Four guide rollers hold a lifting carriage to its mast, each on its own axle. Measure from the inner face of the carriage's side plate, toward the mast.

- Roller: a needle support roller 25 × 52 × 18 mm with a separate inner ring 30 mm across. Its outer ring has no side flanges and must be kept from wandering off.
- Between roller and plate lies a 5 mm bronze sheet with a 25.4 mm hole. The roller occupies 5 to 23 mm.
- The plate has a socket 25.1 mm across and 6 mm deep, with a hole for an M10 × 25 countersunk screw from outside.
- The mast's web is 37 mm from the plate. Near the top of the lift, the upper rollers' axles pass right over the shoulder pin, whose head and cap stand out of the web, the cap by 9 mm: it is 28 mm from the plate.
- Load: 7.9 kN across the axle at the roller's middle.
- The inner ring must be clamped.
- Quantity: 240 a year.

This is a headed stud that clamps the roller from the mast side and is pulled in by the M10 screw. It is turned from 42CrMo4 bar and blackened, which adds almost nothing to the fit.

The shank is 24.97 mm, a slip fit in the ring and 0.13 mm loose in the socket. The socket backs it against the cross load, and the screw's clamping keeps it from tipping. The load acts 14 mm from the plate: 7.9 kN × 14 mm = 111 N m, or about 75 MPa in the drilled shank.

Ring, bronze and socket add up to 29 mm. The shank is 28.5 mm long, so it can't bottom before the ring is tight. The head is 38 mm across. It bears on the inner ring and overlaps the outer one, which then floats between head and bronze. At 3 mm thick it leaves 11 mm to the web, but only 2 mm to the shoulder pin's cap, so it must not be made thicker. The M10 thread is 20 mm deep.

The part in OpenSCAD (millimetres):

```openscad
/*
Roller stud. Clamps the roller's inner ring on the wear plate; the outer ring floats between its head and the bronze.

Z = 0 is the underside of its head, 23 mm from the carriage's side plate, and Z points toward that plate.
*/

$fn = 96;

PITCH = [[4, 0.7], [5, 0.8], [6, 1], [8, 1.25], [10, 1.5], [12, 1.75], [14, 2], [16, 2], [20, 2.5]];
CORE = [[4, 3.3], [5, 4.2], [6, 5], [8, 6.8], [10, 8.5], [12, 10.2], [14, 12], [16, 14], [20, 17.5]];
EDGE = 0.5;
SLIP = 0.03;
CHANNEL_H = 40;
MAST_GAP = 60;
MAST_OUT = MAST_GAP / 2 + CHANNEL_H;
TIP_CUT = 2.3;  // milled off the flange tips after welding, where the wear plates run
ROLLER = [25, 52, 18];
STUD_HEAD_D = 38;
STUD_HEAD_T = 3;
WEAR_T = 5;
SIDE_PLAY = 0.3;
CARRIAGE_IN = MAST_OUT - TIP_CUT + SIDE_PLAY + WEAR_T;
ROLLER_Y = CARRIAGE_IN - WEAR_T - ROLLER[2];
SOCKET_D = ROLLER[0];
SOCKET_H = 6;
PLATE_SCREW = 10;
PLATE_TAP = 20;
EPS = 0.01;

module bored(d, depth) {
    translate([0, 0, -depth])
        cylinder(d = d, h = depth + EPS);
}

module drilled(d, depth) {
    rotate_extrude()
        polygon([
            [0, -depth - d / 2 / tan(59)],
            [d / 2, -depth],
            [d / 2, EPS],
            [0, EPS]
        ]);
}

module tapped(d, depth) {
    bored(d, depth);
    drilled(lookup(d, CORE), depth + 2 * lookup(d, PITCH));
}

STUD_L = CARRIAGE_IN + SOCKET_H - EDGE - ROLLER_Y;

d = SOCKET_D - SLIP;

module stud() {
    difference() {
        rotate_extrude()
            polygon([
                [0, -STUD_HEAD_T],
                [STUD_HEAD_D / 2 - EDGE, -STUD_HEAD_T],
                [STUD_HEAD_D / 2, -STUD_HEAD_T + EDGE],
                [STUD_HEAD_D / 2, 0],
                [d / 2, 0],
                [d / 2, STUD_L - EDGE],
                [d / 2 - EDGE, STUD_L],
                [0, STUD_L]
            ]);
        translate([0, 0, STUD_L])
            tapped(PLATE_SCREW, PLATE_TAP);
    }
}

stud();
```
